- Two of these hold a 1.4 kg battery down on a robot's floor plate; 1,000 a year.
- Battery: 70 mm wide across the strap and 66 high. Separate stops hold its ends.
- Floor plate: for each strap, two M4 threads 96 mm apart, centred on the battery. The screws have button heads 7.6 mm across.
- A foam pad, 24 mm wide, 62 long and 6 thick, lies between strap and battery. It should be squeezed to 4 mm.
- Knocks reach about 4 g, so each strap must hold 27 N upward.
- The battery is changed every few years, with an Allen key.

A strip over the battery with a foot on each side is all this needs, so it is flat 5052 bar, bent to a hat and drilled in its feet. There is no outline to cut.

The bar is 24 mm wide, like the foam, and 1.9 mm thick. Bent by 27 N in the middle of its 71 mm span, it sees 27 x 71 / 4 / 14.4 = 33 MPa, far below yield.

Inside, the hat is 70 mm high. Over a 66 mm battery that leaves the 4 mm to which the foam is squeezed. It is 71 mm wide inside, 0.5 mm clear on each side, so it drops over the pack without forcing.

The feet end 55 mm from the middle. Their 4.5 mm holes lie far enough out for the screw heads to clear the bends, which have a 2 mm inside radius.

The part in OpenSCAD (millimetres):

```openscad
// Battery strap.

$fn = 96;

THIN = 1.9;
BEND_R = 2;
CLEAR = 4.5;
SIDES = [1, -1];
BATTERY = [180, 70, 66];
PAD_GAP = 4;
STRAP_W = 24;
STRAP_FOOT = 20;
STRAP_SCREW = 13;
STRAP_PLAY = 0.5;
eps = 0.01;

function reversed(points) = [for (i = [len(points) - 1 : -1 : 0]) points[i]];

function mirrored(half) = concat(half, [for (p = reversed(half)) [-p[0], p[1]]]);

function arc(centre, r, start, end, steps = $fn / 4) =
    [for (i = [0 : steps])
        let (a = start + (end - start) * i / steps)
        centre + r * [cos(a), sin(a)]];

STRAP_TOP = BATTERY[2] + PAD_GAP + THIN / 2;
STRAP_LEG = BATTERY[1] / 2 + THIN / 2 + STRAP_PLAY;
MIDDLE_R = BEND_R + THIN / 2;

// One face of the bent sheet, from foot to foot: side 1 is the outer face, -1 the inner.
function strap_face(side) = mirrored(concat(
    [[BATTERY[1] / 2 + STRAP_FOOT, THIN / 2 + side * THIN / 2]],
    arc([STRAP_LEG + MIDDLE_R, THIN / 2 + MIDDLE_R], MIDDLE_R - side * THIN / 2, 270, 180),
    arc([STRAP_LEG - MIDDLE_R, STRAP_TOP - MIDDLE_R], MIDDLE_R + side * THIN / 2, 0, 90)
));

// The edge of the bent sheet.
module bent_section() {
    polygon(concat(strap_face(1), reversed(strap_face(-1))));
}

module strap() {
    difference() {
        rotate([90, 0, 90])
            linear_extrude(height = STRAP_W, center = true)
                bent_section();
        for (side = SIDES)
            translate([0, side * (BATTERY[1] / 2 + STRAP_SCREW), -eps])
                cylinder(h = THIN + 2 * eps, r = CLEAR / 2);
    }
}

strap();
```
